Seal the removable top cover of an outdoor washing robot against spray; 200 are needed a year. From the deck's centre, the deck reaches 217 mm to each side and 369 mm to front and rear; its main opening spans x ±195 and y -325 to 258, and two smaller ones span x 90 to 190 on either side and y 285 to 339. The cover is held 2 mm above the deck by metal rings, 16 mm across, at (±48, 287), (±48, 337) and (±156, -356), and a 120 × 74 mm water swivel stands on it at (0, 312) with a valve passing down through a 36 mm hole.

The gap is fixed at 2 mm, so I use soft self-adhesive EPDM foam 3 mm thick: it is squeezed by a third, and the rings stop it being crushed. It is laser cut from sheet in one piece, which leaves no joints to leak and needs no die at this volume.

The outline is 426 × 734 mm, just inside the deck's edge. Sides and front are 12 mm wide and stay on solid deck beside the openings. The rear strip widens to 29 mm to surround the two rings there. Under the swivel the foam becomes a full pad, 128 mm wide, so it seals around the valve hole and all four screws. The ring holes are 16 mm, matching the rings.

The part in CadQuery (millimetres):

```python
"""Cover gasket."""

import cadquery as cq

SIDES = (-1, 1)  # left, right
GASKET_T = 3
BOX_HALF = 217
BOX_FRONT = 369
STUD_X = 156
STUD_Y = -356
COVER_STOP = (10, 16)
SWIVEL_Y = 312
FOOT_W = 120
FOOT_L = 74
FOOT_SCREWS = [(u * 48, v * 25) for u in SIDES for v in SIDES]
VALVE_HOLE = 36

COVER_FIXINGS = [(x, SWIVEL_Y + y) for x, y in FOOT_SCREWS] + [(s * STUD_X, STUD_Y) for s in SIDES]

pad, inner, rear, behind = FOOT_W / 2 + 4, BOX_HALF - 16, STUD_Y + 18, SWIVEL_Y - FOOT_L / 2 - 4

window = (
    cq.Workplane("XY")
    .polyline([
        (-inner, rear),
        (inner, rear),
        (inner, BOX_FRONT - 14),
        (pad, BOX_FRONT - 14),
        (pad, behind),
        (-pad, behind),
        (-pad, BOX_FRONT - 14),
        (-inner, BOX_FRONT - 14),
    ])
    .close()
    .extrude(GASKET_T)
    .edges("|Z")
    .fillet(8)
)

gasket = (
    cq.Workplane("XY")
    .rect(2 * BOX_HALF - 8, 2 * BOX_FRONT - 4)
    .extrude(GASKET_T)
    .edges("|Z")
    .fillet(5)
    .cut(window)
    .faces(">Z")
    .workplane(origin=(0, 0, 0))
    .pushPoints([(0, SWIVEL_Y)])
    .hole(VALVE_HOLE)
    .faces(">Z")
    .workplane(origin=(0, 0, 0))
    .pushPoints(COVER_FIXINGS)
    .hole(COVER_STOP[1])
)

result = gasket
```
